Two of these beams run crosswise under a small helicopter's frame, 40 a year in all, and join the landing legs and the payload to it. From the beam's middle, a frame bar 80 mm wide rests on top with M4 threads 28 mm to each side, leg clamps with M4 threads sit against the underside at 78 mm, held by screws with 7.8 mm sleeves under their heads, and payloads hang from 6 mm bolts at 149 mm. On a hard landing on one skid, one clamp pushes up with 480 N while the other pulls down with 230 N, and a badly hung 6 kg payload can put 118 N on one end at 2 g.

A square tube gives flat seats to the bar above and the clamps below, and only needs sawing and drilling. I take 25 x 25 x 1.5 mm in 6063, 320 mm long, which leaves almost 8 mm of metal beyond the payload holes in the lower wall, where the load hangs, and 5.5 mm in the upper one.

The landing bends it with 480 N x 38 mm = 18 N m at the edge of the bar. Even with the section reduced by holes, about 800 mm³, that is 23 MPa. The payload hangs the beam on the screw at 28 mm and makes 118 N x 121 mm = 14 N m there, so strength has plenty in hand.

A screw through both walls would crush the tube. At the bar I open the lower wall to 8 mm, so that the head passes it and bears inside on the upper wall. At the clamps the upper wall is opened instead, and the screw's load goes to the lower wall. With plain 6.5 mm payload holes through both walls, a tightened 6 mm bolt would crush the tube too, as there are 22 mm of empty space between them. So I open the upper wall to 11 mm there. A cap screw with a 10 mm head goes in from above, bears inside on the lower wall and draws the payload up against the underside.

The payload's 118 N then bends the lower wall alone. Taken as a strip 22 mm wide that only rests on the side walls, it sees 118 N x 22 mm / 4 = 650 N mm. Less the hole, the strip has 5.8 mm³, which makes 112 MPa, and 6063-T6 yields at about 170 MPa.

CAD program (CadQuery, mm):

```python
"""Outrigger."""

import cadquery as cq

CLEAR = {3: 3.4, 4: 4.5}
FACE_HOLE_X = 28  # screws up into the frame bar
RIGGER, RIGGER_WALL, RIGGER_HALF, RIGGER_EYE, CLAMP_X = 25, 1.5, 160, 149, 78
HEAD_WAY, PAYLOAD_HOLE, PAYLOAD_WAY = 8, 6.5, 11  # screws bear on one wall only: their heads, or sleeves under them, pass the other
SIDES = (1, -1)


def pair(x):
    return [(side * x, 0) for side in SIDES]


half, inner = RIGGER / 2, RIGGER / 2 - RIGGER_WALL
rigger = (
    cq.Workplane("YZ")
    .workplane(offset=-RIGGER_HALF)
    .rect(2 * half, 2 * half)
    .rect(2 * inner, 2 * inner)
    .extrude(2 * RIGGER_HALF)
)
rigger = (
    rigger.copyWorkplane(cq.Workplane("XY"))
    .pushPoints(pair(CLAMP_X) + pair(FACE_HOLE_X))
    .circle(CLEAR[4] / 2)
    .cutBlind(half, both=True)
    .pushPoints(pair(FACE_HOLE_X))
    .circle(HEAD_WAY / 2)
    .cutBlind(-half)
    .pushPoints(pair(CLAMP_X))
    .circle(HEAD_WAY / 2)
    .cutBlind(half)
    .pushPoints(pair(RIGGER_EYE))
    .circle(PAYLOAD_HOLE / 2)
    .cutBlind(half, both=True)
    .pushPoints(pair(RIGGER_EYE))
    .circle(PAYLOAD_WAY / 2)
    .cutBlind(half)  # the payload bolt's head goes in from above
)

result = rigger
```
